- Sits on a lift's upper rear axle, and keeps the deck from shifting sideways on the scissor arms.
- Axle: 15.96 diameter.
- On one side is the arm's plain bush, with a flange of 24 diameter. On the other is the deck's flat steel cheek.
- The gap between them is 14 mm nominal. The arms are a welded frame, so it varies from one to the next. About 0.2 mm of play is wanted.
- The arm rocks some 23° against the cheek at each lift. Side force is up to 600 N, when boxes are pushed into place.
- No oil: boxes stand just above.
- One at each side of the lift, 100 a year.

Since the weld decides the real gap, the spacer must be easy to shorten at assembly. It is a plain brass ring, supplied 15.5 mm long, and its face is turned back to 0.2 mm less than the measured gap. For the nominal 14 mm gap that leaves 13.8 mm.

A ring supplied at 13.8 mm would be too short for any frame that leaves more than 14 mm. The layout allows 1.5 mm beside a welded frame, so the gap can reach 15.5 mm, and the play would then be 1.7 mm instead of 0.2 mm.

Brass also slides against steel without oil, and it cuts cleanly, so the faced end needs no further work.

The outside is 24 mm, the same as the bush's flange, so the whole flange bears. With a 16.2 mm bore the ring's face is π/4 x (24² - 16.2²) = 246 mm², and 600 N gives only 2.4 MPa. The bore's 0.24 mm of play lets the ring slip onto the axle and align itself between the two faces.

It is turned from bar and left bare.

The part in CadQuery (millimetres):

```python
"""Axle spacer, as supplied. Faced at assembly to suit its welded frame."""

import cadquery as cq

PIN_D = 16
ARM_T = 10
BUSH_FLANGE, WELD_PLAY = 1, 1.5  # play on each side of a welded frame
INNER_X = 100
OUTER_X = INNER_X + ARM_T + BUSH_FLANGE + WELD_PLAY
CHEEK_X = OUTER_X + ARM_T + BUSH_FLANGE + WELD_PLAY
AXLE_SPACER = (PIN_D + 0.2, 24, CHEEK_X - INNER_X - ARM_T - BUSH_FLANGE + WELD_PLAY)  # as long as the widest gap


def sleeve(bore, outside, length):
    return cq.Workplane("XY").circle(outside / 2).circle(bore / 2).extrude(length)


result = sleeve(*AXLE_SPACER)
```
